This plate joins a servo motor's stator frame to its brake housing and carries the brake. Datum: the frame's rear face, distances rearward, angles from the lead side toward the top.

- Frame: 36 mm bore. Housing: face at 5.5 mm; its 36 mm bore runs from 8.8 to 13 mm. This joint is IP55.
- Body: 40 mm square, corners at 45° and 225° relieved by 8 mm.
- Tie bolts: M3, 44 mm circle, 135° and 315°.
- Brake magnet: 34 mm diameter, face at 11.5 mm; three M2.5 screws enter 5 mm, 28.8 mm circle, from 30°. Torque 0.55 N m.
- Shaft: 9.6 mm, turning.
- Lead side: motor-lead outlet 9 mm wide, back to 1 mm; brake-lead grommet 5.8 x 3 mm at 6.3 mm; two M2 screws at 2.75 mm, 6.5 mm either side of centre, entering 4 mm.
- Earth: M3 screw, 10 mm above the axis, seat at 1 mm.

Up to 90 °C; 30,000 a year.

Two registers, six threads and a web in one piece suit a die casting in A380. The seam faces, spigots and magnet seat carry stock and are turned.

A 3 mm web closes the middle, with a tapered hole that clears the shaft by almost 0.4 mm at its narrow end. Three bosses hang from it to the magnet's face. The brake torque puts only 0.55/0.0144/3 = 13 N on each screw, so 5 mm of M2.5 thread is ample. A 34.15 mm seat, 1 mm deep, centres the magnet.

Both spigots are 35.96 mm, for 0.04 mm of play. The rear one is 7 mm long because the O-ring groove must lie behind the brake-lead slot: the slot ends at 7.8 mm and the groove starts at 9.1 mm. Its floor lies 0.77 mm from the housing's bore, which squeezes a 1 mm cord by 23%.

The earth screw gets its own boss, which together with the web gives 5.5 mm of thread.

The model, in CadQuery:

```python
"""Middle plate. z = 0 is the frame's rear face and rearward is -z; x points to the lead side, y up.

The Z_ constants count from the motor's mounting face, 64 mm further forward."""

from math import cos, radians, sin, tan
import cadquery as cq

SIDE = 40
CORNER_R = 2.5
RELIEF, RELIEF_R, RELIEF_EDGE_R = 8, 5.5, 1  # two opposite corners make way for the flange screws
BRACKET_L = 9
FRAME_L = 55
PLATE_L = 5.5
Z_FRAME = -BRACKET_L
Z_PLATE = Z_FRAME - FRAME_L
Z_HOUSING = Z_PLATE - PLATE_L
STOCK = 0.5  # on faces that are turned
DRAFT_OUT = 1
DRAFT_IN = 3
LEAD_IN = 0.3
SWING = 58  # a diameter that clears the corners
PITCH = {2: 0.4, 2.5: 0.45, 3: 0.5}
CLEAR = {2: 2.2, 2.5: 2.7, 3: 3.4}
TIE_CIRCLE = 44
TIE_ANGLE = 135
TIE_M = 3
SPIGOT_PLAY, CUP_PLAY = 0.04, 0.15
GLAND_W = 1.4
GLAND_DEPTH = 0.77
STATOR_D = 36
PLATE_SPIGOT_L, PLATE_FRONT_ROOM_D, WEB_FRONT, WEB_T, WEB_HOLE = 1.5, 32.4, -1, 3, 11
REAR_SPIGOT_D, REAR_SPIGOT_L, REAR_GLAND, PLATE_REAR_ROOM_D, CUP_SEAT = 36, 7, 3.6, 31.4, 1
BOSS_D = 5.2
EARTH_AT = (0, 10)
EARTH_M = 3
EARTH_BOSS_END = -6.5
BRAKE_D = 34
BRAKE_CIRCLE = 28.8
CUP_ANGLE = 30
CUP_M = 2.5
Z_CUP = Z_HOUSING - REAR_SPIGOT_L + CUP_SEAT
OUTLET_W = 9
LEAD_PLATE_M = 2
LEAD_SCREW_Y = 6.5
Z_LEAD_SCREW = Z_PLATE - PLATE_L / 2
Z_BRAKE_WIRES = -70.3
BRAKE_SLOT_W = 3
BRAKE_SLOT_L = 5.8
BRAKE_SLOT_DEPTH = 6


def polar(radius, angle):
    return radius * cos(radians(angle)), radius * sin(radians(angle))


def circle_of(diameter, count, angle=0):
    return [polar(diameter / 2, angle + k * 360 / count) for k in range(count)]


TIES = circle_of(TIE_CIRCLE, 2, TIE_ANGLE)
CUP_SCREWS = circle_of(BRAKE_CIRCLE, 3, CUP_ANGLE)
CUP_TAP = (5.8, 6.6)
LEAD_TAP = (4.7, 5.4)


def outline(z=0, inset=0):
    """The body's cross-section, set in from the 40 mm square."""
    half = SIDE / 2 - inset
    step = half - RELIEF
    corner_r, relief_r, edge_r = CORNER_R - inset, RELIEF_R + inset, RELIEF_EDGE_R - inset
    section = cq.Workplane("XY", origin=(0, 0, z)).moveTo(half, corner_r - half)
    for s in (1, -1):
        section = (
            section
            .lineTo(s * half, s * (step - edge_r))
            .tangentArcPoint((s * (half - edge_r), s * step), relative=False)
            .lineTo(s * (step + relief_r), s * step)
            .threePointArc(
                (s * (step + relief_r * (1 - cos(radians(45)))), s * (step + relief_r * (1 - sin(radians(45))))),
                (s * step, s * (step + relief_r)),
            )
            .lineTo(s * step, s * (half - edge_r))
            .tangentArcPoint((s * (step - edge_r), s * half), relative=False)
            .lineTo(s * (corner_r - half), s * half)
            .tangentArcPoint((-s * half, s * (half - corner_r)), relative=False)
        )
    return section.wire().val()


def turned(*points):
    """Points (diameter, z) of a piece or a cut that is revolved about z."""
    return cq.Workplane("XZ").polyline([(d / 2, z) for d, z in points]).close().revolve(360, (0, 0, 0), (0, 1, 0))


def drafted(z, diameter, length, draft):
    """A round piece or cut that starts at z and narrows along its length, up or down."""
    height = abs(length)
    end_r = diameter / 2 - height * tan(radians(draft))
    direction = cq.Vector(0, 0, 1 if length > 0 else -1)
    return cq.Workplane(obj=cq.Solid.makeCone(diameter / 2, end_r, height, cq.Vector(0, 0, z), direction))


def tapped(size, depths):
    """A blind tapped hole that runs down from z = 0, with its drill point."""
    thread, drill = depths
    core = size - PITCH[size]
    return turned((0, 1), (size, 1), (size, -thread), (core, -thread), (core, -drill), (0, -drill - core / 2 / tan(radians(70))))


def spigot_path(diameter, root, length, gland):
    """A spigot that points to -z, from its root to its end, with an O-ring gland and a lead-in."""
    d, floor = diameter - SPIGOT_PLAY, diameter - 2 * GLAND_DEPTH
    return [(d, root), (d, root - gland), (floor, root - gland), (floor, root - gland - GLAND_W), (d, root - gland - GLAND_W), (d, root - length + LEAD_IN), (d - 2 * LEAD_IN, root - length)]


def cast_boss(diameter, height, root=0.6):
    """It hangs from z = 0, with draft and a fillet at its root."""
    return (
        cq.Workplane("XY")
        .circle(diameter / 2 + root + 0.4)
        .extrude(1)
        .union(drafted(0, diameter + 0.4, -height, DRAFT_IN))
        .edges(cq.selectors.RadiusNthSelector(1))
        .fillet(root)
    )


def middle_plate_casting():
    web_rear, mouth, cup_face = WEB_FRONT - WEB_T, -PLATE_L - REAR_SPIGOT_L - STOCK, Z_CUP - Z_PLATE
    thickness = PLATE_L + 2 * STOCK
    body = cq.Solid.makeLoft([outline(STOCK - thickness, thickness * tan(radians(DRAFT_OUT))), outline(STOCK)], True)
    front_room = drafted(PLATE_SPIGOT_L + STOCK, PLATE_FRONT_ROOM_D, WEB_FRONT - PLATE_SPIGOT_L - STOCK, 2 * DRAFT_IN)
    rear_room = drafted(mouth, PLATE_REAR_ROOM_D, web_rear - mouth, DRAFT_IN)
    casting = (
        cq.Workplane(obj=body)
        .union(drafted(STOCK, STATOR_D + 3 * STOCK, PLATE_SPIGOT_L, DRAFT_IN))
        .union(drafted(-PLATE_L - STOCK, REAR_SPIGOT_D + 3 * STOCK, -REAR_SPIGOT_L, DRAFT_IN))
        .cut(front_room.faces("<Z").edges().fillet(0.8))
        .cut(rear_room.faces(">Z").edges().fillet(0.8))
    )
    cup_boss = cast_boss(BOSS_D, web_rear - cup_face + STOCK)
    for x, y in CUP_SCREWS:
        casting = casting.union(cup_boss.translate((x, y, web_rear)))
    casting = casting.union(cast_boss(BOSS_D + 0.4, web_rear - EARTH_BOSS_END).translate((*EARTH_AT, web_rear)))
    return casting.cut(drafted(web_rear, WEB_HOLE, WEB_T, 2 * DRAFT_IN))


front, end, seat, cup_face = STATOR_D - SPIGOT_PLAY, -PLATE_L - REAR_SPIGOT_L, BRAKE_D + CUP_PLAY, Z_CUP - Z_PLATE
plate = middle_plate_casting()
# toward the stator: seam face and spigot
plate = plate.cut(turned((0, PLATE_SPIGOT_L), (front - 2 * LEAD_IN, PLATE_SPIGOT_L), (front, PLATE_SPIGOT_L - LEAD_IN), (front, 0), (SWING, 0), (SWING, 4), (0, 4)))
# toward the brake: seam face, spigot, and the seat of the field cup
plate = plate.cut(turned((SWING, -PLATE_L), *spigot_path(REAR_SPIGOT_D, -PLATE_L, REAR_SPIGOT_L, REAR_GLAND), (seat + LEAD_IN, end), (seat, end + LEAD_IN),
                         (seat, cup_face), (0, cup_face), (0, end - 2), (SWING, end - 2)))
plate = plate.cut(cq.Workplane("XY").pushPoints(TIES).circle(CLEAR[TIE_M] / 2).extrude(-PLATE_L))
plate = plate.cut(cq.Workplane("XY", origin=(*EARTH_AT, WEB_FRONT)).circle(EARTH_M / 2).extrude(EARTH_BOSS_END - WEB_FRONT))
cup_hole = tapped(CUP_M, CUP_TAP).rotate((0, 0, 0), (1, 0, 0), 180)
for x, y in CUP_SCREWS:
    plate = plate.cut(cup_hole.translate((x, y, cup_face)))
# ways of the motor leads and the brake leads
plate = plate.cut(cq.Workplane("XY", origin=(SIDE / 2, 0, WEB_FRONT)).box(SIDE / 2, OUTLET_W, SIDE / 4, centered=(True, True, False)))
plate = plate.cut(cq.Workplane("YZ", origin=(SIDE / 2, 0, Z_BRAKE_WIRES - Z_PLATE)).slot2D(BRAKE_SLOT_L, BRAKE_SLOT_W).extrude(-BRAKE_SLOT_DEPTH))
lead_hole = tapped(LEAD_PLATE_M, LEAD_TAP).rotate((0, 0, 0), (0, 1, 0), 90)
for side in (-1, 1):
    plate = plate.cut(lead_hole.translate((SIDE / 2, side * LEAD_SCREW_Y, Z_LEAD_SCREW - Z_PLATE)))

result = plate
```
